Two I-shaped girders carry a hoist trolley across a travelling gantry. You have the lower flange; 24 a year.

Lengths count from midway between the gantry's floor rails. The girder's web is 12 thick and 350 deep, and runs from −6860 to +9860 mm. The girder rests on leg heads from 5955 to 6870 on both sides, and has to be lifted off again. Each leg head is a 25 mm plate over a hollow box, which is free from 85 mm inside to 110 mm outside the web's centre line. Web stiffeners stand at −5440 and every 1545 mm from there.

The loaded trolley bends the girder with up to 140 kNm at mid-span, and with 72 kNm over the right leg when it hangs over the aisle.

With the flanges about 370 mm apart, 140 kNm puts 378 kN into each. A 250 × 20 mm flange in S355 carries that at 76 MPa.

It bolts to the leg heads, since the girder must come off. Each head gets twelve M24 bolts in 26 mm holes, in two rows at ±72 mm from the web. There they end above the hollow of the leg, just clear of its wall, and leave room for a socket beside the web. Six pairs, 150 apart from 6040 to 6790, fall clear of the stiffeners.

The holes weaken the flange only over the legs. There 198 mm of width remains for 195 kN, or 49 MPa.

The flange is cut to the web's full length, 16,720 mm.

The model, in CadQuery:

```python
"""Girder bottom flange."""

import cadquery as cq

BOTH = (-1, 1)
CLEAR = {4: 4.5, 5: 5.5, 6: 7, 8: 9, 10: 11, 12: 13.5, 14: 15.5, 16: 17.5, 20: 22, 24: 26}
GIRDER_Y = 1125
GIRDER_X0 = -6860
GIRDER_X1 = 9860
GIRDER_W = 250
GIRDER_FLANGE = 20
HEAD_BOLTS = [(6040 + 150 * k, GIRDER_Y + s * 72) for k in range(6) for s in BOTH]

flange = (
    cq.Workplane("XY", origin=((GIRDER_X0 + GIRDER_X1) / 2, 0, 0))
    .box(GIRDER_X1 - GIRDER_X0, GIRDER_W, GIRDER_FLANGE)
)

bolt_holes = (
    cq.Workplane("XY")
    .workplane(offset=-GIRDER_FLANGE)
    .pushPoints([(s * x, y - GIRDER_Y) for x, y in HEAD_BOLTS for s in BOTH])
    .circle(CLEAR[24] / 2)
    .extrude(2 * GIRDER_FLANGE)
)

result = flange.cut(bolt_holes)
```
